A soft scraper behind a robot vacuum's suction slot has to be held to the belly by a rigid piece. The customer may remove it to change the scraper.

Datum: the robot's centre line (x = 0), y toward the rear, heights from the seat in the belly toward the ground.

- The scraper's foot is elastomer, 1.2 mm thick. Its rear edge runs from (±38, -8) to (±58, -27). Its front edge runs from (0, -20.3) through (±31, -20.3), (±38, -22.8) and (±45.5, -31) to (±57.5, -31).
- A blade 1.3 mm thick, and up to 1.5 mm where the edge slants, stands along the foot's front edge.
- Holes of 4.4 mm in the foot, over pilot holes for 2.2 mm screws, at (0, -12.2), (±26.5, -12.2) and (±48, -23.5).
- The belly's surface is at height 2.4, the ground at 13.4.
- The seat is the floor of a recess, whose walls stand 0.2 mm outside the foot's rear edge and ends.
- If the blade catches, 7 N acts on it, 11 mm below the foot, over the middle 60 mm.
- Production: 100,000 a year.

Screws that press straight on an elastomer sink in and work loose. So this piece spreads the load, and stops against the seat before the foot is crushed.

It is a flat ABS plate, 1.6 mm thick, moulded without slides. Five collars, 4.2 mm across and 1 mm high, pass through the foot's holes and stand on the seat. The 1.2 mm foot is thus squeezed by 0.2 mm, however hard the screws are driven. The screws run through 2.5 mm holes in the collars.

The outline follows the foot but stays 0.15 mm behind the blade, so it backs the blade along its whole length without pinching it. Corners have 1.5 mm radii.

A caught blade bends the plate with 7 x 11 = 77 N mm. Across the row of three holes, 52 of the middle 60 mm remain, and the stress is about 3.4 MPa. The plate ends 0.2 mm below the belly's surface, well clear of the ground.

The part in CadQuery (millimetres):

```python
"""Scraper clamp. z points toward the ground; z = 0 is the plate's face on the foot, 1 mm from the seat."""

import cadquery as cq

THIN = 1.6
SMALL_CLEAR = 2.5
COLLAR_D = 4.2
COLLAR_H = 1
BLADE_T = 1.3
SCRAPER_BACK = [(0, -8), (38, -8), (58, -27)]
SCRAPER_FRONT = [(57.5, -31), (45.5, -31), (38, -22.8), (31, -20.3), (0, -20.3)]
SCRAPER_SCREWS = [(0, -12.2), (26.5, -12.2), (-26.5, -12.2), (48, -23.5), (-48, -23.5)]


def symmetric(half):
    """A whole outline from the corners of its right half."""
    return [*half, *((-x, y) for x, y in reversed(half) if x)]


def scraper_outline(setback=0):
    """The scraper's foot; with a setback, what lies behind its blade."""
    front = [(x + setback * 0.6 * (0 < k < 4), y + setback) for k, (x, y) in enumerate(SCRAPER_FRONT)]
    return [c for c in symmetric([*SCRAPER_BACK, *front]) if c[0]]


plate = (
    cq.Workplane("XY")
    .polyline(scraper_outline(BLADE_T + 0.15))
    .close()
    .extrude(THIN)
    .edges("|Z")
    .fillet(1.5)
)

screws = cq.Workplane("XY", origin=(0, 0, -COLLAR_H)).pushPoints(SCRAPER_SCREWS)
collars = screws.circle(COLLAR_D / 2).extrude(COLLAR_H)
holes = screws.circle(SMALL_CLEAR / 2).extrude(COLLAR_H + THIN)

result = plate.union(collars).cut(holes)
```
